Pressure line from an autoclave's chamber to its gauge, pressure sensor and pressure switch. Datum: the pipe's inlet end; x right, y rear, z up.

- Inlet: a compression socket for 6 mm pipe, 14 mm deep. The pipe leaves it toward +x.
- Outlet: an equal socket, in which the pipe ends at (76, -100, 0) mm, heading toward -y. It belongs to an aluminium manifold on the gauge's back. With the gauge's panel nut backed off, gauge and manifold can be pushed 15 mm toward -y.
- Live steam must not reach the instruments, in any cycle and without attention from the user.
- The switch keeps the lid locked under pressure, so the line must always pass the pressure on.
- Up to 0.26 MPa and 135 °C at the inlet.
- A safety valve, 24 mm across, stands below at (33, 0), its top at z = -78.
- The pipe must come off for service.
- 1,500 a year.

Water is the simplest barrier against steam, and it still passes on pressure. So the pipe doesn't run straight across: it drops 100 mm, turns and rises again to the outlet's height. Steam condenses in this U, and the water stays there from cycle to cycle. But a pipe that is new or has been off is dry, and in its first cycle steam would reach the instruments. So whoever fits it must first put 3 ml of water into the U, and keep it upright while fitting; the 255 mm of pipe between the straight ends hold 3.2 ml.

The U is 50 mm wide and hangs at x = 76 mm, which leaves 28 mm to the safety valve. The pipe has four bends, all of 18 mm radius. That is three times its diameter, so it bends without folding, and one former serves for all. Straight ends of 58 and 32 mm leave room for the compression nuts beyond the 14 mm in each socket.

I chose copper pipe, 6 mm outside with a 1 mm wall. It bends cold, and a compression ring bites into it well and can be undone. For service, both nuts are undone and the manifold is pushed forward off the pipe, which then comes out of the inlet toward +x. The manifold can't stay aluminium, though: joined to copper and wet with condensate, it would corrode, and in time leak or choke the line. So I ask its designer for one of brass, with the same sockets and outside sizes, and the pipe mustn't be fitted to the aluminium one. The pressure hardly loads it: 0.26 × 2 / 1 = 0.5 MPa. The 4 mm bore is the same all the way, but no flow flushes the U, and dirt can settle at its foot. A plug there would hide the pressure from the switch and could free the lid under pressure, so this line alone doesn't make the lock safe. So I ask the controller's designer to keep the lid locked also until the chamber's temperature probe, which sits in the exhaust port, apart from this line, reads under 80 °C, where steam no longer presses harder than the air outside. Without that second condition the autoclave mustn't go into use. And the pipe must be taken off and rinsed through at each yearly service, then given its 3 ml of water again.

The model, in CadQuery, has only the pipe, whose shape neither request changes:

```python
"""Gauge pipe."""

import cadquery as cq

FRONT = -216
GAUGE_X = 254
BORE_R = 150
SHELL_T = 2
HEX_TOP = 10
BOSS_L = 14
PORT_X = BORE_R + SHELL_T + BOSS_L
SIPHON_DROP = 100
SIPHON_W = 50
MANIFOLD_Y = FRONT + 42
MANIFOLD_L = 88


def gauge_path():
    """Condensate stands in the U and keeps the steam from gauge, sensor and pressure switch.

    A dry pipe is given 3 ml of water before it is fitted.
    """
    x, end = GAUGE_X - PORT_X - HEX_TOP - 2, MANIFOLD_Y + MANIFOLD_L - 14
    points = [
        (0, 0, 0),
        (x, 0, 0),
        (x, 0, -SIPHON_DROP),
        (x, -SIPHON_W, -SIPHON_DROP),
        (x, -SIPHON_W, 0),
        (x, end, 0),
    ]
    return cq.Wire.makePolygon([cq.Vector(*p) for p in points]).fillet(18)


path = gauge_path()
d = 6
wall = 1

result = cq.Workplane("YZ").circle(d / 2).circle(d / 2 - wall).sweep(path)
```
